We need the lid of a gripper's head, which also carries the stop for the opening stroke. Origin: middle of the head's top face, z up.

The face is 45 × 26 mm and has M3 threads at x ±17.3, y ±7.1. An M6 × 45 mm stop screw stands on the axis. A fitter turns it to set how far the jaws open, then locks it with a nut and a spring washer 11.8 mm across, which need a flat to press on. At the end of each opening stroke the piston's crosshead pushes the screw upward with up to 563 N, 40 times a minute. The crosshead itself comes within 0.9 mm of the face, so nothing may hang below it. Links swing past in front and behind, 27.3 mm apart.

Make 300 a year.

The cover is a screwed-down plate that has to hold one thread well. I mill it from 6061-T6 plate and hard anodise it, with the thread masked.

The plate is 4 mm thick and 26 mm deep, flush with the head and inside the links. Four millimetres of M6 thread in aluminium is short for a stop that is hit on every cycle. A boss 16.5 × 15 mm and 6.5 mm high brings the thread to 10.5 mm. Its shear is then about 563 / (π × 5 × 10.5) = 3.4 MPa. The boss's flat top also gives the 11.8 mm washer a full seat.

Four countersunk M3 screws share the push, 141 N each. Their seats are sunk 0.4 mm extra, so the heads lie below the surface. The underside is flat and keeps clear of the crosshead.

The model, in CadQuery:

```python
"""Top cover."""

import cadquery as cq

LEAD = 0.3  # lead-in of seats and holes
TOP_W = 45
HEAD_D = 26
COVER_T, COVER_LEAN = 4, 0.8
BOSS_W, BOSS_H, BOSS_R = 16.5, 6.5, 1.5
BOSS_D = 15
TOP_SCREW_X = 17.3
TOP_SCREW_Y = 7.1
TOP_SCREW_M = 3
TOP_SCREW_CLEAR, TOP_SCREW_SINK = 3.4, 0.4
SINK_D = 2.24  # ISO 10642 head, in diameters
STOP_M = 6


def both_sides(half):
    return [*half, *[(-x, z) for x, z in reversed(half)]]


top = cq.Workplane("XY", origin=(0, 0, COVER_T))

boss = top.rect(BOSS_W, BOSS_D).extrude(BOSS_H).edges("|Z").fillet(BOSS_R)

cover = (
    cq.Workplane("XZ")
    .polyline(both_sides([(TOP_W / 2, 0), (TOP_W / 2 - COVER_LEAN, COVER_T)]))
    .close()
    .extrude(HEAD_D / 2, both=True)
    .copyWorkplane(cq.Workplane("XY", origin=(0, 0, COVER_T)))
    .rarray(2 * TOP_SCREW_X, 2 * TOP_SCREW_Y, 2, 2)
    .cskHole(TOP_SCREW_CLEAR, SINK_D * TOP_SCREW_M + 2 * TOP_SCREW_SINK, 90)
    .union(boss)
    .faces(">Z")
    .workplane(origin=(0, 0, 0))
    .pushPoints([(0, 0)])
    .cskHole(STOP_M, STOP_M + 2 * LEAD, 90)
)

result = cover
```
